Please design the front half of a toy robot's head. Depths are ahead of the seam with the rear half, heights above the neck joint, x from the centre.

- Neck: oval, 49.5 x 38 mm over both halves. Chest lugs, 2.4 mm thick from the seam, have screw eyes at x ±18.5, height 4.5.
- Headband: like lugs, eyes at ±20, height 51.8.
- Ear cups: seats at x ±38.4; 2.5 mm tabs enter at the seam, heights 21 to 28.5 and 33.5 to 38.5.
- Visor: 59.9 x 38.1 mm, lower edge at height 8.9. Its fixing ears, at ±7, height 50.8, have front faces at depth 19.2.
- Face's chin: 40.6 mm wide, fills the front below the visor down to height 4.
- Microphone arm: back at depth 23.2, sloping rearward at 30° beyond x 27; 4.3 mm boss ends at 19.9, at x 24.6, height 5.4; 1.8 mm peg at 35.8, height 17.4.

Screws are 2.6 mm from the rear; 2.2 mm for visor and arm. Loads: 90 N pull on the head, 50 N push anywhere. 100,000 a year.

The head has to look smooth from the front and carry seven screws on the inside. An ABS injection moulding parted at the seam does both, with a 1.8 mm wall.

Four bosses, 5 mm across, stop 2.4 mm short of the seam. The chest's and headband's lugs fit into that gap, so each screw clamps a lug between the two halves. In a 90 N pull the two neck screws share 45 N each. Notches in the rim, 0.2 to 0.35 mm clear, let the headband's lugs and the ear tabs through.

Five short stretches of lip, 1.5 mm high, enter the rear half and keep the seam flush without a full ring to fit.

The openings for visor and chin taper 0.8° along the mould's opening, so they need no slides. Below the visor the chin's opening ends at x ±20.5, 0.2 mm clear of the chin, which ends at ±20.3. If it followed its curve out to x ±22, it would leave a hole about 2 mm wide and high at each corner. Two slimmer bosses end at depth 19.2 and meet the visor's ears. Outside, a ledge carries the microphone arm, with a pocket for its boss and a hole for its peg. Panel lines 0.3 mm deep and a crest 0.9 mm high are moulded in.

CAD program (CadQuery, mm):

```python
"""Helmet front. The seam is y = 0 and the face looks to -y; the neck joint is at z = 161.2."""

import math
import cadquery as cq


def both(half):
    """A symmetric outline from its right half."""
    return (*half, *((-p[0], *p[1:]) for p in reversed(half) if p[0]))


def handed(points, hand):
    return tuple((hand * p[0], *p[1:]) for p in points)


def pair(*points):
    return tuple((hand * p[0], *p[1:]) for p in points for hand in (LEFT, RIGHT))


def either_side(*spans):
    return [(*sorted((hand * x0, hand * x1)), z0, z1) for x0, x1, z0, z1 in spans for hand in (LEFT, RIGHT)]


def oblong(x0, x1, z0, z1, r=0):
    return (x0, z0, r), (x1, z0, r), (x1, z1, r), (x0, z1, r)


FRONT = -1
LEFT = -1
RIGHT = 1
WALL, GAP = 1.8, 0.2
DRAFT, FINE_DRAFT, PIN_DRAFT = 1, 0.8, 0.6
LEAN = 2.5  # draft of the sculpted shells at their seam
FAR = 50  # beyond every shell, in front and behind
LUG = 2.4  # thickness of the lugs that screws clamp between two shells
LIP_H, LIP_T, LIP_PLAY = 1.5, 1.2, 0.08  # the lip of each front shell, which enters the rear one
BIG = dict(pilot=2.05, boss=5)
SMALL = dict(pilot=1.75, clear=2.5, boss=4.3, bore=4.9)
WELL_FLOOR = 1.6
NECK_Z, NECK_WIDE, NECK_DEEP = 161.2, 49.5, 38
HELMET_RIM = both(((0, 224.3), (12, 223.3), (21, 220.8), (27.5, 217.4), (33.5, 212.2), (38, 205.5), (40.6, 197.5), (41, 189), (39.4, 179), (35.4, 170.5),
                   (30.3, 165.3), (23, 162.6), (12, 160), (0, 159.2)))
HELMET = HELMET_RIM, (0, 190), 33.5, (2.6, 2.4)
CREST, CREST_H = both(((0, 234), (9, 232), (12.4, 226), (11.8, 220.5), (9, 215.8), (5, 212.6), (0, 211.5))), 0.9
HELMET_LINES = ((26.4, 215), (21.8, 207.6)), ((33.2, 208.6), (25.6, 205.4))
LINE_W, LINE_DEEP = 0.7, 0.3
VISOR = both(((0, 208.3), (13, 207.3), (22, 205.1), (26.4, 202), (29.1, 194), (30.1, 185), (28.7, 179.8), (21.6, 175.2), (10.6, 171.2), (0, 169.9)))
VISOR_WALL = 1.2
SMILE, SMILE_HALF = both(((0, 186), (16, 184), (23.5, 179), (21.5, 174), (15, 168.8), (7, 165.7), (0, 165))), 20.3  # the chin's curve, and half the chin's width
FACE_Y = -18
FACE_SCREWS = pair((7, 212))
EAR_X = 38.4
EAR_Z = 186
EAR_TABS = (EAR_Z - 3.5, EAR_Z + 3.5), (EAR_Z + 9, EAR_Z + 13.5)  # one for the screw, one against twisting: from and to
BOOM = ((27, 165.5), (31.2, 167.5), (35.2, 172), (37.3, 177), (37.7, 180.2), (36.3, 181.9), (34.5, 180.4), (33.8, 177.4), (32.2, 174), (29, 170.6), (25.6, 168.8), (24.6, 166.8))
BOOM_KNEE = 27
BOOM_SLOPE = 30
MIC_AT, MIC_D, MIC_Y = (24.6, 166.6), 7.8, -23.2
BOOM_PEG, BOOM_PEG_AT, BOOM_PEG_Y, BOOM_SCREW_Y = 1.8, (35.8, 178.6), -15, -18.3
NECK_SCREWS, BAND_SCREW, BAND_LUG_ROOT = pair((18.5, 165.7)), (20, 213), (22.6, 218.2)
HELMET_LIPS = [(-13, 13, 215, 230), *either_side((27.5, 34.5, 203, 220), (29.5, 42, 169.5, 175))]  # the stretches of the rim that have a lip


def together(parts):
    """The solids of several workplanes on one."""
    return cq.Workplane().newObject([solid for part in parts for solid in part.solids().vals()])


def strap(a, b, wide, r=None):
    """A bar from a to b with rounded ends."""
    way = cq.Vector(b[0] - a[0], b[1] - a[1], 0).normalized() * (wide / 2)
    r = wide * 0.4 if r is None else r
    return tuple((p[0] + e * way.x - s * way.y, p[1] + e * way.y + s * way.x, r) for p, e, s in ((a, -1, -1), (b, 1, -1), (b, 1, 1), (a, -1, 1)))


def sides(points):
    """The points of an outline, the step from each to the next, and 1 or -1 for the way it runs round."""
    spots = [cq.Vector(p[0], 0, p[1]) for p in points]
    steps = [b - a for a, b in zip(spots, spots[1:] + spots[:1])]
    return spots, steps, math.copysign(1, sum(p.x * s.z - p.z * s.x for p, s in zip(spots, steps)))


def normals(points):
    _, steps, turn = sides(points)
    ways = [(steps[k - 1].normalized() * s.Length + s.normalized() * steps[k - 1].Length).normalized() for k, s in enumerate(steps)]
    return [cq.Vector(w.z, 0, -w.x) * turn for w in ways]


def curve(spots, points):
    """A closed curve through spots, paced like the outline that they come from."""
    pace = [0.0]
    for step in sides(points)[1]:
        pace.append(pace[-1] + step.Length)
    return cq.Wire.assembleEdges([cq.Edge.makeSpline(spots, periodic=True, parameters=pace)])


def outline(points, y=0, grow=0):
    spots, steps, turn = sides(points)
    if len(points[0]) == 2:
        return curve([p + n * grow + cq.Vector(0, y, 0) for p, n in zip(spots, normals(points))], points)
    edges, ends = [], []
    for k, p in enumerate(spots):
        a, b = steps[k - 1].normalized(), steps[k].normalized()
        bend = math.atan2(a.x * b.z - a.z * b.x, a.dot(b))
        p = p + cq.Vector(a.z + b.z, 0, -a.x - b.x) * (turn * grow / (1 + a.dot(b))) + cq.Vector(0, y, 0)
        r = max(points[k][2] + grow * math.copysign(1, bend * turn), 0.3) if points[k][2] else 0
        back = r * math.tan(abs(bend) / 2)
        ends.append((p - a * back, p + b * back))
        if r:
            middle = p + (b - a).normalized() * (r * (1 / math.cos(bend / 2) - 1))
            edges.append(cq.Edge.makeThreePointArc(ends[k][0], middle, ends[k][1]))
    return cq.Wire.assembleEdges(edges + [cq.Edge.makeLine(ends[k - 1][1], e[0]) for k, e in enumerate(ends)])


def prism(points, y0, y1, grow=0, draft=DRAFT):
    """An outline drawn from y0 to y1. It has its size at y0 and narrows toward y1 by the draft; a negative draft widens it."""
    less = abs(y1 - y0) * math.tan(math.radians(draft))
    return cq.Workplane(obj=cq.Solid.makeLoft([outline(points, y0, grow), outline(points, y1, grow - less)], True))


def post(at, d, y0, y1, draft):
    """A pin or hole along y, d across at y0."""
    plane, length = cq.Plane((at[0], y0, at[1]), (0.6, 0, 0.8), (0, y1 - y0, 0)), abs(y1 - y0)
    cone = cq.Solid.makeCone(d / 2, d / 2 - length * math.tan(math.radians(draft)), length)
    return cq.Workplane(obj=cone.moved(cq.Location(plane)))


def dome(form, side, wall=0):
    """A sculpted half body on the plane y = 0. form: its rim, the point under its crown, its depth, and how full it is at the crown and at the rim (2 is an ellipse).
    With wall, the surface that lies so far inside it."""
    rim, (cx, cz), depth, (crown, flank) = form
    centre, spots = cq.Vector(cx, 0, cz), sides(rim)[0]
    lean = math.tan(math.radians(LEAN)) * depth / min((p - centre).Length for p in spots)

    def profile(angle):
        c, s, low, high = math.cos(angle), math.sin(angle), 0, 2
        while high - low > 1e-10:
            r = (low + high) / 2
            low, high = (r, high) if (r * c) ** crown + (r * s) ** flank < 1 else (low, r)
        return r * c * (1 - lean * r * s), r * s * depth

    sections = []
    for k in range(10):
        (size, high), (size2, high2) = profile(k * math.pi / 20), profile(k * math.pi / 20 + 1e-3)
        ring = []
        for p, n in zip(spots, normals(rim)):
            out = (n * (high2 - high) + cq.Vector(0, side * (size - size2) * (p - centre).dot(n), 0)).normalized() if k else n
            ring.append(centre + (p - centre) * size + cq.Vector(0, side * high, 0) - out * wall)
        sections.append(curve(ring, rim))
    top = centre + cq.Vector(0, side * (depth - wall), 0)
    sections.append(curve([top + (p - centre) * 1e-3 for p in spots], rim))  # a tiny flat at the crown, inside the visor's opening
    return cq.Workplane(obj=cq.Solid.makeLoft(sections))


def boss(at, y, toward, screw=BIG):
    """A cored screw boss whose free end is at y."""
    return post(at, screw["boss"], y, toward * FAR, -FINE_DRAFT).cut(post(at, screw["pilot"], y, toward * FAR, PIN_DRAFT))


def lip_roots(form, spans):
    """What a front shell keeps inside its wall, under each stretch of its lip."""
    bore = prism(form[0], LIP_H, -24, -WALL - LIP_PLAY - LIP_T - GAP)
    return [prism(oblong(*span), LIP_H, -22, GAP, -DRAFT).cut(bore) for span in spans]


def lips(form, spans):
    """Stretches of a lip that stand inside the rear shell's rim."""
    ring = prism(form[0], -0.5, LIP_H, 0.05 - WALL - LIP_PLAY, 6).cut(prism(form[0], -1, LIP_H + 1, -WALL - LIP_PLAY - LIP_T, -DRAFT))
    return [ring.intersect(prism(oblong(*span), -1, LIP_H + 1, draft=3)) for span in spans]


def neck(side, z0, z1, wall=0):
    """Half of the oval neck."""
    wide, deep = NECK_WIDE / 2 - wall, NECK_DEEP / 2 - wall
    turns = [k * math.pi / 8 for k in range(9)]
    points = [(wide * math.cos(t) * (1 - 0.03 * math.sin(t)), side * deep * math.sin(t)) for t in turns]
    return (
        cq.Workplane("XY", origin=(0, 0, z0))
        .spline(points, tangents=[(-0.05, side), (-0.05, -side)])
        .close()
        .extrude(z1 - z0)
    )


def helmet_body(side, wall=0):
    """The helmet with its flats for the ear cups, and the stub of the neck."""
    return (
        dome(HELMET, side, wall)
        .union(neck(side, NECK_Z - 8, NECK_Z + 12, wall))
        .intersect(prism(oblong(wall + 0.1 - EAR_X, EAR_X - 0.1 - wall, NECK_Z + 0.1 - 4 * wall, 240), 0, side * FAR, draft=FINE_DRAFT))
    )


def helmet_shell(side, inside, outside=()):
    crest = prism(CREST, 0, side * FAR).intersect(dome(HELMET, side, -CREST_H))
    hollow = helmet_body(side, WALL).cut(together(inside))
    return helmet_body(side).union(together([crest, *outside])).cut(hollow)


def boom_back(x):
    """The y of the stalk's back, which slopes toward the ear."""
    return MIC_Y + (x - BOOM_KNEE) * math.tan(math.radians(BOOM_SLOPE))


def behind_boom():
    return (
        cq.Workplane("XY", origin=(0, 0, 140))
        .polyline([(0, MIC_Y), (BOOM_KNEE, MIC_Y), (FAR, boom_back(FAR)), (FAR, FAR), (0, FAR)])
        .close()
        .extrude(70)
    )


def boom_ledge():
    """The ledge on the helmet that the boom lies on, and the pedestal of the microphone."""
    return prism(BOOM, MIC_Y - 1, 0, draft=-PIN_DRAFT).union(post(MIC_AT, MIC_D, MIC_Y - 1, 0, -PIN_DRAFT)).intersect(behind_boom())


def scribed(lines, form):
    """Shallow panel lines on the front of a sculpted body, on both sides."""
    core = dome(form, FRONT, LINE_DEEP)
    return together([prism(handed(strap(*line, LINE_W, 0), hand), -4, -34, draft=-0.3).cut(core) for line in lines for hand in (LEFT, RIGHT)])


inside = [boss(at, -LUG, FRONT) for at in NECK_SCREWS + pair(BAND_SCREW)] + [boss(at, FACE_Y - VISOR_WALL, FRONT, SMALL) for at in FACE_SCREWS]
inside += [post(MIC_AT, MIC_D - 0.6, BOOM_SCREW_Y, -FAR, -FINE_DRAFT), *lip_roots(HELMET, HELMET_LIPS)]

# the chin's opening, no wider than the chin needs
chin = prism(SMILE, FACE_Y, -FAR, draft=FINE_DRAFT).intersect(
    prism(oblong(-SMILE_HALF - GAP, SMILE_HALF + GAP, 160, 190), FACE_Y, -FAR, draft=FINE_DRAFT)
)

helmet = (
    helmet_shell(FRONT, inside, [boom_ledge()])
    .union(together(lips(HELMET, HELMET_LIPS)))
    .cut(prism(VISOR, FACE_Y, -FAR, draft=FINE_DRAFT))
    .cut(chin)
    .cut(scribed(HELMET_LINES, HELMET))
)
for hand in (LEFT, RIGHT):  # notches for the lugs of headband and ear cups
    helmet = helmet.cut(prism(handed(strap(BAND_LUG_ROOT, BAND_SCREW, 7), hand), 0, -LUG, 0.35, 3))
    helmet = helmet.cut(together([prism(handed(oblong(34, 42, z0, z1), hand), 0, -LUG - GAP, 0.4, 3) for z0, z1 in EAR_TABS]))

# the boom's boss, its peg, and the way for its screw
helmet = helmet.cut(together([
    post(MIC_AT, SMALL["boss"] + GAP, BOOM_SCREW_Y - WELL_FLOOR, MIC_Y - 1, -FINE_DRAFT),
    post(MIC_AT, SMALL["clear"], BOOM_SCREW_Y, MIC_Y, DRAFT),
    post(MIC_AT, SMALL["bore"] - 0.3, BOOM_SCREW_Y, 1, -PIN_DRAFT),
    post(BOOM_PEG_AT, BOOM_PEG + 0.1, BOOM_PEG_Y + 0.3, MIC_Y, -PIN_DRAFT),
]))

result = helmet
```
